- Carries the belt motor of a robot's wrist bend axis and lets the belt be tightened. Datum: the motor's nominal axis, on the top face of the wrist fork.
- The motor hangs in a pocket 72 mm long (along the belt) and 64 mm wide. The fork has M4 threads at ±46 mm along the belt and ±18 mm across.
- Motor: 60 mm square flange under the plate, pilot 50 mm and 3 mm high, M4 clearance holes on a 70 mm circle. Its screws come from below and reach 5 mm past the flange.
- The belt needs at least 1 mm of adjustment each way.
- The pulley starts 11 mm above the fork. The belt's two runs leave it toward the wrist, about 19 mm either side of the axis.
- Belt pull about 300 N.
- 40 a year.

Height is the tight limit. The plate and its M4 screw heads must pass under the pulley and belt, so I use 4.76 mm steel: 4.8 + 4 = 8.8 mm of the 11. That thickness still takes nearly all of the motor screws' 5 mm reach, in four tapped holes.

The plate is 108 by 62 mm, so it bridges the pocket lengthwise and bears 18 mm on the fork at each end. A 50.2 mm window centres the motor's pilot.

Four slots, 4.8 mm wide, run along the belt and give 1.5 mm of travel each way. The fitter pulls the motor back and first tightens the two screws behind the pulley. At 2 kN each and a friction of 0.15 they hold 600 N, twice the belt's pull. The other two lie under the belt's runs, where a straight key can't enter, so he pushes each run a few millimetres aside to tighten them. The plate holds by friction. Window, slots and outline are cut in one pass from S235, and the plate is zinc plated.

CAD program (CadQuery, mm):

```python
"""J5 motor plate. Its slots set the belt's tension."""

import cadquery as cq

T5 = 4.76

# AC servo motor 60 frame 400 V 400 W 1.27 Nm with 24 V brake and absolute encoder
SERVO_60_PILOT = 50
SERVO_60_CIRCLE = 70
SERVO_60_SCREW = 4


def corners(a, b, x=0.0, y=0.0):
    return [(x + i * a, y + j * b) for i in (-1, 1) for j in (-1, 1)]


MOTOR_PLATE_POINTS = corners(46, 18)

result = (
    cq.Workplane("XY")
    .rect(108, 62)
    .extrude(T5)
    .edges("|Z")
    .fillet(8)
    .cut(cq.Workplane("XY").circle(SERVO_60_PILOT / 2 + 0.1).extrude(T5))
    .cut(cq.Workplane("XY").pushPoints(MOTOR_PLATE_POINTS).slot2D(3 + 4.8, 4.8).extrude(T5))
    .cut(
        cq.Workplane("XY")
        .polarArray(SERVO_60_CIRCLE / 2, 45, 360, 4)
        .circle(SERVO_60_SCREW / 2)
        .extrude(T5)
    )
)
```
